This part turns inside a honed 6 mm steel sleeve to set how hard a prosthetic knee's oil damper resists, from free flow to shut within 90 degrees, with the finest control near shut. Heights are from the sleeve's lower end: a thrust bearing fills the first 3.5 mm, two opposite 2.5 mm inlets at 29.8 bring oil at up to 185 bar, a 3 mm outlet at 21.5 lies in line with one of them, and the bore ends at 33.8. A 2 mm pin at 9.3, set 45 degrees to one side of the outlet when open, meets the sleeve's stops; a 4.2 x 1 mm O-ring keeps oil from the motor below, whose 3 mm shaft, with a flat that leaves 2.5 mm, reaches up to 6.7 and gives 0.05 N m. Yearly need: 8,000.

With only 0.05 N m to turn it, the spool must not be pressed against its bore. Its 2.5 mm port runs straight across, so the oil pushes equally from both sides.

Round ports alone shut too suddenly: on a 6 mm circle they part after 2 × asin(1.25 / 3) = 49 degrees. Two saw cuts, 0.5 mm wide and 0.55 mm deep, continue the flow until 75 degrees and give the fine control. The last 15 degrees leave 0.8 mm of plain land as the seal.

Oil then runs down a 3.3 mm central hole to a side window, cut so deep that it faces the outlet throughout the turn.

The O-ring's groove lies between outlet and pin. A 2.54 mm slot in the lower end takes the motor's flat and lets the shaft float a little.

Stainless 420 is turned and cut soft, hardened to 50 HRC against the scouring oil, and ground to its own sleeve with 0.006 mm of play.

The part in CadQuery (millimetres):

```python
"""Valve spool, drawn upright and open: the sleeve's lower end is at z = 26, and its outlet faces +X."""

import math
import cadquery as cq


def sin(degrees):
    return math.sin(math.radians(degrees))


def cos(degrees):
    return math.cos(math.radians(degrees))


def tan(degrees):
    return math.tan(math.radians(degrees))


LEAD_IN = 0.4
BLOCK_UNDER = 26
SPOOL_D = 6
SPOOL_TOP = 59.5
SPOOL_SEAL = 42.5
SPOOL_SLOT = 3.6
THRUST_H = 3.5
SPOOL_BORE, SPOOL_GROOVE_D, SPOOL_GROOVE_W, SPOOL_WINDOW, SPOOL_WINDOW_AT = 3.3, 4.3, 1.3, 3.2, 0.8
VALVE_TURN, METER_D, NOTCH_W, NOTCH_DEEP, NOTCH_TURN = 90, 2.5, 0.5, 0.55, 15
HOME_PIN_D = 2
HOME_PIN_Z = 35.3
OUTLET_Z = 47.5
LOWER_PORT_Z = 55.8
MOTOR_SHAFT = 3
MOTOR_FLAT = 2.5
RUNNING = 0.04
SPOOL_PLAY = 0.006


def drilled(d, top, depth, point=118):
    """A blind hole's tool, down from z = top, with the drill's point."""
    floor = top - depth
    return (
        cq.Workplane("XZ")
        .polyline([(0, floor - d / 2 / tan(point / 2)), (d / 2, floor), (d / 2, top), (0, top)])
        .close()
        .revolve(360, (0, 0, 0), (0, 1, 0))
    )


def groove(root, middle, width):
    """The ring that a groove takes away."""
    return (
        cq.Workplane("XY", origin=(0, 0, middle - width / 2))
        .circle(root / 2 + 6)
        .circle(root / 2)
        .extrude(width)
    )


def polar(radius, angle, z):
    return cq.Vector(radius * cos(angle), radius * sin(angle), z)


def facing(angle, radius, z=0.0):
    """The upright plane that looks outward at that angle; its y is the spool's z."""
    return cq.Plane(origin=polar(radius, angle, z), xDir=polar(1, angle + 90, 0), normal=polar(1, angle, 0))


SPOOL_CUTS = [(-VALVE_TURN / 2, SPOOL_WINDOW_AT, OUTLET_Z, SPOOL_WINDOW),
              *((turn - NOTCH_TURN, SPOOL_D / 2 - NOTCH_DEEP, LOWER_PORT_Z, NOTCH_W) for turn in (0, 180))]


def spool_blank():
    """The spool as turned."""
    return (
        cq.Workplane("XY", origin=(0, 0, BLOCK_UNDER + THRUST_H))
        .circle((SPOOL_D - SPOOL_PLAY) / 2)
        .extrude(SPOOL_TOP - BLOCK_UNDER - THRUST_H)
        .faces(">Z")
        .edges()
        .chamfer(LEAD_IN)
        .cut(groove(SPOOL_GROOVE_D, SPOOL_SEAL, SPOOL_GROOVE_W))
        .cut(drilled(SPOOL_BORE, SPOOL_TOP, SPOOL_TOP - OUTLET_Z + 1))
    )


# Its ports balance each other. Its upper end and its ring see only the outlet's 4 to 10 bar, and its lower end is dry
spool = spool_blank().cut(
    cq.Workplane(facing(0, 0, LOWER_PORT_Z)).circle(METER_D / 2).extrude(SPOOL_D, both=True)
)
for angle, floor, z, width in SPOOL_CUTS:
    spool = spool.cut(cq.Workplane(facing(angle, floor, z)).rect(2 * SPOOL_D, width).extrude(SPOOL_D))
spool = spool.cut(
    cq.Workplane(facing(-VALVE_TURN / 2, 0, HOME_PIN_Z))
    .circle((HOME_PIN_D - 0.02) / 2)
    .extrude(SPOOL_D, both=True)
)
spool = spool.cut(  # takes the motor shaft's flat
    cq.Workplane("XY", origin=(0, (MOTOR_FLAT - MOTOR_SHAFT) / 2, BLOCK_UNDER + THRUST_H))
    .rect(2 * SPOOL_D, MOTOR_FLAT + RUNNING)
    .extrude(SPOOL_SLOT)
)

result = spool
```
